Each battery in our stair carrier needs something across its top to keep it down on steep, jolting runs. The battery is 169 mm wide, 306 long and weighs 26 kg. Allow for an upward force of 510 N.

An upright M6 rod stands on each side, in line with the battery's middle, 198 mm apart. Lifting handles cross the top 70 mm fore and aft of the middle and are 20 mm wide. The terminals are 115 mm from the middle. All of these must stay free, because the battery is lifted out by hand for service.

The hull walls are 268 mm apart, and the deck is 40 mm above the battery. The bay is damp. Make it for 120 a year.

A flat bar across the middle of the lid is enough, so I laser-cut it from 6 mm S235, 222 by 40 mm.

If the whole force acts at mid-span, the moment is 510 × 198 / 4 = 25.2 N m. The section modulus is 40 × 6² / 6 = 240 mm³, which gives 105 MPa, under half of the steel's yield.

The 40 mm width leaves another 40 mm to each handle, so hands and cables have room. The length puts 12 mm of steel beyond each hole's centre and stays 23 mm from the hull walls. Two 6.6 mm holes drop over the rods. Corners have a 10 mm radius, and the edges are tumbled before coating, because the clamp is handled next to a plastic case and cables.

CAD program (build123d, mm):

```python
"""Battery clamp."""

from build123d import *

PLATE = 6
CLAMP_L = 222
CLAMP_W = 40
TIE_X = 99
THREAD = {3: (0.5, 2.5, 3.4), 5: (0.8, 4.2, 5.5), 6: (1, 5, 6.6), 8: (1.25, 6.8, 9), 10: (1.5, 8.5, 11), 12: (1.75, 10.2, 13.5)}


def clear(d):
    """Radius of the clearance hole for a screw."""
    return THREAD[d][2] / 2


with BuildPart() as clamp:
    with BuildSketch():
        RectangleRounded(CLAMP_L, CLAMP_W, 10)
        with GridLocations(2 * TIE_X, 0, 2, 1):
            Circle(clear(6), mode=Mode.SUBTRACT)
    extrude(amount=PLATE)

result = clamp.part
```
